This nut carries a machine slide along a 16 mm ball screw. Measure from its front face; angles run clockwise from the top, seen from the front.

- Housing: 28 H7 bore, face at 10 mm; M5 screws on a 38 mm circle at 45, 90, 135, 225, 270 and 315°. Height available: 44 mm.
- Balls: 3.175 mm on a 16.6 mm circle, 45° contact, right-hand lead 5 mm, track passing the top at 38.75 mm.
- Four return deflectors: round-ended plugs 14.08 x 6.08 mm, tilted 22° against the helix, at 15.69, 21.94, 33.19 and 39.44 mm, at 320, 50, 140 and 230°. Their channels are 3.4 mm wide.
- Wipers: 21.36 mm across, 4.5 mm long, outer faces at 0 and 50 mm. An M3 screw at the top locks each, 2.5 mm in.
- M6 grease nipple, reached from the side.

Peak thrust is 12 kN. We need 20,000 a year.

The balls need a hard track and the threads a tough body, so I choose 16MnCr5, turned from bar and case-hardened where the balls run. The track is a gothic arch of 1.68 mm radius, polished after hardening. The 17.2 mm bore clears the shaft by 0.6 mm a side.

M5 heads reach 46.5 mm across, so the flange is 48 mm with flats 40 mm apart to suit the height. The seat is ground to 27.986 mm, with a relief at the flange for the wheel.

Windows of 14 x 6 mm grip the deflectors by 0.08 mm. Beside a window about 250 mm² of wall remains, so 12 kN gives 48 MPa. A 3.5 mm cut at each window end eases the track, so that balls take load gradually.

Recesses of 21.4 mm centre the wipers. The grease port sits in the rim between two bolt holes, and its oilway passes 0.5 mm behind the front wiper.

The model, in CadQuery:

```python
"""Nut. z runs back from the front face; the top is +x, and angles run from there toward +y."""

from math import cos, radians, sin, sqrt
import cadquery as cq

LEAD = 5
BALL_D = 3.175  # 1/8 inch nominal; the play is set by choosing among graded balls
BALL_CIRCLE = 16.6
ARCH_R = 1.68  # flanks of the gothic arch
CONTACT = 45  # contact angle
BALL_PLAY = 0.008  # at each flank in the axial section; the helix's slant takes half, which leaves 0.02 of backlash
ARCH_SHIFT = (ARCH_R - BALL_D / 2 - BALL_PLAY) * sin(radians(CONTACT))
NUT_L = 50
NUT_BORE = 17.2
FLANGE_D, FLANGE_T, FLATS = 48, 10, 40
BOLT_CIRCLE, BOLT_HOLE, BOLT_STEP = 38, 5.5, 45
BARREL_D = 27.8
SEAT_D, SEAT_L = 27.986, 10  # the middle of 28 g6, for the housing's H7 bore
RELIEF_D, RELIEF_W, RELIEF_R = 27.4, 2.5, 0.6  # run-out for the grinding wheel
EDGE, HOLE_EDGE = 0.4, 0.2  # chamfers
RECESS_D = 21.4  # for the wipers
RECESS_L = 4.5
SCREW_D, SCREW_SINK, SCREW_Z = 3, 3.4, 2.5  # M3 set screws that key the wipers
SCREW_MOUTHS = [(SCREW_Z, FLATS / 2), (NUT_L - SCREW_Z, BARREL_D / 2)]  # (z, radius)
PORT_D, PORT_CORE, PORT_L, PORT_DEPTH, PORT_SINK = 6, 5, 7, 9, 6.4  # M6 x 1, for a DIN 71412 nipple or a grease line
OILWAY_D = 1.5  # in line with the port
PORT_Z, PORT_ANGLE = RECESS_L + 0.5 + OILWAY_D / 2, 90 + BOLT_STEP / 2  # the oilway passes behind the wiper's recess
TRACK_Z = NUT_L / 2 + 2.75 * LEAD  # where the nut's groove passes angle 0, so that one wiper fits both ends
LAST_ANGLE = 230
LAST_Z = TRACK_Z - LEAD / 2 + LEAD * LAST_ANGLE / 360
TURNS_BEFORE = (4.75, 3.5, 1.25, 0)  # along the track from the last window
WINDOWS = [((LAST_ANGLE - 360 * turns) % 360, LAST_Z - LEAD * turns) for turns in TURNS_BEFORE]  # (angle, z)
WINDOW_L, WINDOW_W, WINDOW_SLANT = 14, 6, 22
LEAD_IN_D, LEAD_IN_L, LEAD_IN_DIVE = 3.5, 3, 22  # a chord that leans so far inward from the track
LEAD_IN_ANGLE, LEAD_IN_Z = 41, 1.85  # from the window's middle


def radial(angle, z, r=0):
    """A plane that looks outward at that angle; its y runs along the nut."""
    a = radians(angle)
    return cq.Workplane(cq.Plane((r * cos(a), r * sin(a), z), (-sin(a), cos(a), 0), (cos(a), sin(a), 0)))


def lead_ins():
    """For each end of each window, a place on the ball circle whose z looks out through the window."""
    return [radial(angle + way * LEAD_IN_ANGLE, z - way * LEAD_IN_Z, BALL_CIRCLE / 2)
            .transformed(rotate=(0, way * (LEAD_IN_DIVE - 90), 0))
            for angle, z in WINDOWS for way in (1, -1)]


def groove_section():
    """The gothic arch, x radial and y axial."""
    middle = BALL_CIRCLE / 2 - ARCH_SHIFT
    half = sqrt(ARCH_R**2 - ARCH_SHIFT**2)
    return (
        cq.Workplane("XZ")
        .moveTo(middle + half, 0)
        .threePointArc((middle, ARCH_R - ARCH_SHIFT), (middle - half, 0))
        .threePointArc((middle, ARCH_SHIFT - ARCH_R), (middle + half, 0))
        .close()
    )


# cut on the lathe and polished after hardening, since the shop has no thread grinder
turn = groove_section().sweep(cq.Wire.makeHelix(LEAD, LEAD, BALL_CIRCLE / 2), isFrenet=True).val()
turns = (
    cq.Workplane("XY")
    .pushPoints([(0, 0, TRACK_Z % LEAD + k * LEAD) for k in range(-1, NUT_L // LEAD)])
    .eachpoint(lambda place: turn.moved(place))
)

nut = (
    cq.Workplane("XZ")
    .moveTo(RECESS_D / 2, 0)
    .lineTo(FLANGE_D / 2, 0)
    .lineTo(FLANGE_D / 2, FLANGE_T - EDGE)
    .lineTo(FLANGE_D / 2 - EDGE, FLANGE_T)
    .lineTo(RELIEF_D / 2 + RELIEF_R, FLANGE_T)
    .tangentArcPoint((RELIEF_D / 2, FLANGE_T + RELIEF_R), relative=False)
    .lineTo(RELIEF_D / 2, FLANGE_T + RELIEF_W / 2)
    .lineTo(SEAT_D / 2, FLANGE_T + RELIEF_W)
    .lineTo(SEAT_D / 2, FLANGE_T + SEAT_L)
    .lineTo(BARREL_D / 2, FLANGE_T + SEAT_L + EDGE)
    .lineTo(BARREL_D / 2, NUT_L - EDGE)
    .lineTo(BARREL_D / 2 - EDGE, NUT_L)
    .lineTo(RECESS_D / 2 + EDGE, NUT_L)
    .lineTo(RECESS_D / 2, NUT_L - EDGE)
    .lineTo(RECESS_D / 2, NUT_L - RECESS_L)
    .lineTo(NUT_BORE / 2, NUT_L - RECESS_L)
    .lineTo(NUT_BORE / 2, RECESS_L)
    .lineTo(RECESS_D / 2, RECESS_L)
    .close()
    .revolve(360, (0, 0, 0), (0, 1, 0))
    .intersect(cq.Workplane("XY").box(FLATS, 2 * FLANGE_D, NUT_L, centered=(True, True, False)))
    .faces("<Z").edges().chamfer(EDGE)
)
for middle in (90, 270):
    nut = (
        nut.faces("<Z").workplane(origin=(0, 0, 0))
        .polarArray(BOLT_CIRCLE / 2, middle - BOLT_STEP, BOLT_STEP, 3, fill=False)
        .cskHole(BOLT_HOLE, BOLT_HOLE + 2 * HOLE_EDGE, 90, FLANGE_T)
    )
nut = nut.cut(turns)
for angle, z in WINDOWS:
    nut = nut.copyWorkplane(radial(angle, z)).slot2D(WINDOW_L, WINDOW_W, -WINDOW_SLANT).cutBlind(SEAT_D)
for place in lead_ins():
    nut = nut.copyWorkplane(place).circle(LEAD_IN_D / 2).extrude(LEAD_IN_L, combine="cut", both=True)
for z, r in SCREW_MOUTHS:
    nut = nut.copyWorkplane(radial(0, z, r)).cskHole(SCREW_D, SCREW_SINK, 90, r)
port = radial(PORT_ANGLE, PORT_Z, FLANGE_D / 2)
nut = (
    nut.copyWorkplane(port).cskHole(PORT_D, PORT_SINK, 90, PORT_L)
    .copyWorkplane(port).hole(PORT_CORE, PORT_DEPTH)
    .copyWorkplane(port).hole(OILWAY_D, FLANGE_D / 2)
)

result = nut
```
